A toy aircraft's 14 g battery sits in a belly bay and is taken out for every charge. This part closes the bay, and may also carry a 10 g payload taped to its middle.

Datum: centre of the bay's mouth on the flat belly, x across, z up.

- Bay: 32 x 49 mm at its roof and 0.3 mm more each way at its mouth, the long side along y. The battery in it, 25 x 43 mm, is centred at x −3, y 2.5.
- Two cradles on the belly hold a hinge axis at x 20.6, z −2.1. Each is up to 3.2 mm wide, starting 5 mm either side of the middle, with a seat of 1.2 mm radius. It opens toward the bay over a nose whose top is 0.6 mm below the axis.
- Opposite, a slot through the 0.9 mm skin runs from x −23.3 to the bay, 12.5 mm wide, with 14 mm free above.
- Landing gear, fitted later, stops the swing near 126°.
- Opens by one finger, without tools; stays shut in a 1 m fall.
- 100,000 a year.

Hinge, plate and latch can be one piece if the plastic springs, so this is an ABS moulding. The plate is 0.9 mm thick and laps the bay's mouth by about 0.6 mm all round. Seven slots open it to air under the battery.

A 9.6 mm knuckle carries two 2.2 mm stubs. Each has a flat 0.35 mm deep that faces down only at 155° open. There the stub slides over the cradle's nose. The landing gear later bars that angle, so the door can't be lost in use.

The latch is a bow, 1.6 mm thick and about 11 mm wide, rising 13 mm into the slot so that a long strip shares the bending. Two barbs hook over the slot's edge by about 0.8 mm. A lip between them, below the belly, takes the fingertip. The force to free it, an estimated 4 N, and the hold in a fall are to be tested.

The gap between the barbs and the bow's open underside let a two-part tool form it without slides. Under each barb the leg's outer face leans in by 0.1 mm toward its tip, since leaning out by as much would catch the tool's lower half. Between the barbs the upper half forms that face, so there it leans out by 0.1 mm. The small steps between the two slant toward the lip, so that the tool's halves don't rub as they close.

The model, in CadQuery:

```python
"""Battery door. The belly, z 0 in the brief, lies at z = -14 here."""

import cadquery as cq

WALL = 0.9
PLAY = 0.1  # a side, between mouldings
LEAD_IN = 0.3
BELLY = -14
CELL_L = 43
CELL_X = -3
CELL_ROOM = 0.5
LEAD_ROOM = 5.5  # behind the cell, where its leads come out and turn
BAY_W, BAY_L, BAY_CORNER = 32, CELL_L + CELL_ROOM + LEAD_ROOM, 1
DOOR_LAP, DOOR_VENTS, DOOR_VENT, DOOR_VENT_PITCH = 0.8, 7, (18, 1.6), 4.5
KNUCKLE_R, KNUCKLE_W, KNUCKLE_ROOT, HINGE_GAP, STUB_D, STUB_L = 1.9, 9.6, 7.5, 0.2, 2.2, 3.4
STUB_FLAT, DOOR_FIT_ANGLE = 0.35, 155  # a flat lets each stub over its cradle's nose, at an angle that the fitted skid bars
HINGE_X, HINGE_Z = BAY_W / 2 + DOOR_LAP + 2 * KNUCKLE_R, BELLY - KNUCKLE_R - HINGE_GAP
LATCH_W = 11
LATCH_T = 1.6
LATCH_TOP = -1
LATCH_GAP = 1.1
LATCH_SLANT = 0.6
LATCH_LEAN = 2.4
LATCH_TAB = 4.5
LATCH_BARB = 1.2
TAB_LIP, TAB_LIP_W, BARB_W = 1, 5, 2.5  # a lip for the fingertip, between two barbs
LATCH_ROOT_X, LATCH_CATCH_Z = -BAY_W / 2 + 2 * PLAY - LATCH_T, BELLY + WALL + 2 * PLAY
LATCH_X, LATCH_BOW_Z = LATCH_ROOT_X - LATCH_SLANT - LATCH_GAP / 2, LATCH_TOP - LATCH_GAP / 2 - LATCH_T  # the middle of its bow
LATCH_TIP_X = LATCH_X - LATCH_GAP / 2 - LATCH_T - LATCH_LEAN


def latch_leg(z):
    """The outer face of the latch's free leg."""
    return LATCH_TIP_X + LATCH_LEAN * (z - BELLY) / (LATCH_BOW_Z - BELLY)


def latch():
    """A bow spring with two barbs, and a thumb tab with a lip."""
    bow_r, catch, leg, tab = LATCH_GAP / 2 + LATCH_T, LATCH_CATCH_Z, latch_leg(LATCH_CATCH_Z), BELLY - LATCH_TAB
    spring = (
        cq.Workplane("XZ")
        .moveTo(LATCH_X + bow_r, LATCH_BOW_Z)
        .threePointArc((LATCH_X, LATCH_BOW_Z + bow_r), (LATCH_X - bow_r, LATCH_BOW_Z))
        .lineTo(leg, catch)
        .lineTo(leg - PLAY, tab)
        .lineTo(leg + LATCH_T, tab)
        .lineTo(leg + LATCH_T + PLAY, catch)
        .lineTo(LATCH_X - LATCH_GAP / 2, LATCH_BOW_Z)
        .threePointArc((LATCH_X, LATCH_BOW_Z + LATCH_GAP / 2), (LATCH_X + LATCH_GAP / 2, LATCH_BOW_Z))
        .lineTo(LATCH_ROOT_X, BELLY - WALL)
        .lineTo(LATCH_ROOT_X + LATCH_T, BELLY - WALL)
        .close()
        .extrude(LATCH_W, both=True)
    )
    for offset in (LATCH_W / 2 - BARB_W, -LATCH_W / 2):
        barb = (
            cq.Workplane("XZ")
            .workplane(offset=offset)
            .polyline([(latch_leg(catch + 3), catch + 3), (leg - LATCH_BARB, catch + 0.5), (leg - LATCH_BARB, catch), (leg + WALL, catch)])
            .close()
            .extrude(BARB_W)
        )
        spring = spring.union(barb)

    # under the barbs the leg leans in, to free the tool's lower half
    lean = cq.Plane(origin=(leg, 0, catch), xDir=(0, 1, 0), normal=(tab - catch, 0, -PLAY))
    under = [(LATCH_W / 2 - BARB_W, 0), (LATCH_W, 0), (LATCH_W, 2 * LATCH_TAB), (TAB_LIP_W / 2, 2 * LATCH_TAB), (TAB_LIP_W / 2, catch - tab - TAB_LIP - LEAD_IN)]
    for points in (under, [(-y, down) for y, down in under[::-1]]):
        spring = spring.cut(cq.Workplane(lean).polyline(points).close().extrude(LATCH_BARB))

    lip = (
        cq.Workplane("XZ")
        .polyline([(leg, tab), (leg, tab + TAB_LIP + LEAD_IN), (leg - TAB_LIP - PLAY, tab + TAB_LIP), (leg - TAB_LIP - PLAY, tab)])
        .close()
        .extrude(TAB_LIP_W / 2, both=True)
    )
    side = [(LATCH_W / 2 - PLAY, tab - 1), (LATCH_W / 2, catch), (LATCH_W / 2 - 2 * PLAY, LATCH_TOP + 1)]
    sides = (
        cq.Workplane("YZ")
        .polyline(side + [(-y, z) for y, z in side[::-1]])
        .close()
        .extrude(BAY_W, both=True)
    )
    return spring.union(lip).intersect(sides)


outline = cq.Sketch().rect(BAY_W + 2 * DOOR_LAP, BAY_L + 2 * DOOR_LAP).vertices().fillet(BAY_CORNER + DOOR_LAP)
door = cq.Workplane("XY", origin=(0, 0, BELLY)).placeSketch(outline).extrude(-WALL, taper=3)
vents = (
    cq.Workplane("XY", origin=(CELL_X, 0, BELLY))
    .rarray(1, DOOR_VENT_PITCH, 1, DOOR_VENTS)
    .slot2D(*DOOR_VENT)
    .extrude(-WALL, taper=-3)
)
door = door.cut(vents)

# knuckle
knuckle = (
    cq.Workplane("XZ")
    .polyline([(KNUCKLE_ROOT, BELLY), (KNUCKLE_ROOT, BELLY - WALL), (HINGE_X - KNUCKLE_R / 2, HINGE_Z - KNUCKLE_R / 2), (HINGE_X, BELLY - HINGE_GAP - PLAY), (HINGE_X - KNUCKLE_R, BELLY)])
    .close()
    .extrude(KNUCKLE_W / 2, both=True)
    .union(cq.Workplane("XZ").moveTo(HINGE_X, HINGE_Z).circle(KNUCKLE_R).extrude(KNUCKLE_W / 2, both=True))
)

# stubs
hinge = cq.Workplane("XZ", origin=(HINGE_X, 0, HINGE_Z)).transformed(rotate=(0, 0, 270 - DOOR_FIT_ANGLE))
flat = hinge.center(STUB_D - STUB_FLAT, 0).rect(STUB_D, STUB_D).extrude(KNUCKLE_W / 2 + STUB_L, both=True)
stubs = (
    cq.Workplane("XZ", origin=(HINGE_X, 0, HINGE_Z))
    .circle(STUB_D / 2)
    .extrude(KNUCKLE_W / 2 + STUB_L, both=True)
    .cut(flat)
)

result = door.union(knuckle).union(stubs).union(latch())
```
